- Purpose: pass a small gearmotor's torque to a parallel axle in an indoor robot, 20 robots a year.
- Distances run from the motor's mounting face, along its shaft.
- Shaft: 3 mm, 2.5 mm across its flat. The flat starts at 1 and the shaft ends at 10.
- Mounting plate: its outer face lies at 1.6.
- Mating gear: 29 teeth, module 0.5, 20° pressure angle, 14.5 mm away. Its teeth span 1.95 to 4.35, and it must turn at the motor's speed.
- Overhead: a circuit board 8.6 mm above the shaft's axis. Solder tails hang to 7 mm above the axis from 4.75 outward.
- Torque: 54 mN m at stall; up to 208 rpm.
- It must come off for motor changes.

Equal speed at 14.5 mm centres fixes 29 teeth, 15.5 mm over the tips. The tips reach 7.75 mm above the axis, higher than the solder tails, so the teeth must stop before them. They are 2 mm wide and end at 3.95, leaving 0.8 mm.

Stall gives 54 / 7.25 = 7.4 N on a tooth, about 7.4 / (2 × 0.5 × 0.35) = 21 MPa at its root. Free-cutting brass carries that, and it turns and hobs cleanly.

The hub lies outboard, where its 3.75 mm radius passes under the tails. It is 3.4 mm long and takes an M2 set screw on the shaft's flat. At 7.5 mm diameter it covers a 2.5 mm long screw completely.

Both mouths of the bore have 0.3 mm chamfers to start it on the shaft.

The model, in build123d:

```python
"""Pinion. The teeth start on z = 0, 1.95 from the motor's mounting face; +z points away from the motor."""

from math import acos, cos, pi, radians, sin, tan
from build123d import *

UP = (Align.CENTER, Align.CENTER, Align.MIN)
SIDES = (-1, 1)  # left, right
LEAD_IN = 0.3  # chamfer on pins and bores
MODULE = 0.5
PINION_TEETH = 29
BACKLASH = 0.04
MOTOR_SHAFT_D = 3
PINION_W = 2
PINION_HUB_D = 7.5
GEAR_HUB_L = 3.4
SET_SCREW_M = 2


def lead_in_hole(diameter):
    """A through hole with a chamfer at its mouth."""
    CounterSinkHole(diameter / 2, diameter / 2 + LEAD_IN, counter_sink_angle=90)


def gear_plan(teeth):
    """Involute teeth of 20 degrees, one on +x."""
    pitch_r, angle = MODULE * teeth / 2, radians(20)
    base_r, root_r, tip_r = pitch_r * cos(angle), pitch_r - 1.25 * MODULE, pitch_r + MODULE
    involute = lambda a: tan(a) - a
    half = lambda r: (pi * MODULE / 2 - BACKLASH) / (2 * pitch_r) + involute(angle) - involute(acos(min(base_r / r, 1)))
    flank = lambda r, s: (r * cos(half(r)), s * r * sin(half(r)))
    with BuildSketch() as tooth:
        with BuildLine():
            for s in SIDES:
                Line(flank(root_r - 0.1, s), flank(base_r, s))
                ThreePointArc(flank(base_r, s), flank(pitch_r, s), flank(tip_r, s))
            ThreePointArc(flank(tip_r, -1), (tip_r, 0), flank(tip_r, 1))
            Line(flank(root_r - 0.1, -1), flank(root_r - 0.1, 1))
        make_face()
    with BuildSketch() as plan:
        Circle(root_r)
        with PolarLocations(0, teeth):
            add(tooth.sketch)
    return plan.sketch


def set_screw_seat(bore, z):
    """Where a set screw on +y enters the bore."""
    return Plane((0, bore / 4, z), z_dir=(0, 1, 0))


PINION_SCREW_Z = PINION_W + GEAR_HUB_L / 2

with BuildPart() as pinion:
    extrude(gear_plan(PINION_TEETH), PINION_W, dir=(0, 0, 1))
    Cylinder(PINION_HUB_D / 2, PINION_W + GEAR_HUB_L, align=UP)
    with Locations(Rot(180, 0, 0), (0, 0, PINION_W + GEAR_HUB_L)):
        lead_in_hole(MOTOR_SHAFT_D)
    with Locations(set_screw_seat(MOTOR_SHAFT_D, PINION_SCREW_Z)):
        Cylinder(SET_SCREW_M / 2, PINION_HUB_D, align=UP, mode=Mode.SUBTRACT)

result = pinion.part
```
